A drone's 44 V power board is held above its bottom plate by six M3 screws, and each needs a spacer round it. The spacer keeps the board's underside 6 mm above the plate, so that soldered pins stay clear, and it must not conduct. The board is 2 mm thick with 3.2 mm holes, and the plate has 3.4 mm holes in line. Each screw clamps with about 300 N. The place is damp and shaken by the rotors, at −10 to 40 °C. The shop needs 360 a year.

The spacer has to insulate, hold its height under a clamped screw and ignore damp. Acetal does all three and turns cleanly, so the piece is drilled and parted from rod. A mould would not pay at 360 a year.

The length is the 6 mm gap itself. The bore is 3.4 mm, an easy fit over the M3 screw. The outside is 7 mm, with 0.3 mm chamfers at both ends. That leaves about 23 mm² of end face, so 300 N presses it with 13 MPa, well below what acetal bears. Both ends are alike, so it cannot be fitted the wrong way round.

CAD program (CadQuery, mm):

```python
"""Board sleeve."""

import cadquery as cq

CLEAR = {3: 3.4, 4: 4.5, 5: 5.5}
LEAD_IN = 0.3
BOARD_LIFT = 6

d = 7
length = BOARD_LIFT

result = (
    cq.Workplane("XY")
    .circle(d / 2)
    .extrude(length)
    .edges("%CIRCLE")
    .chamfer(LEAD_IN)
    .faces(">Z")
    .workplane(origin=(0, 0, length))
    .hole(CLEAR[3])
)
```
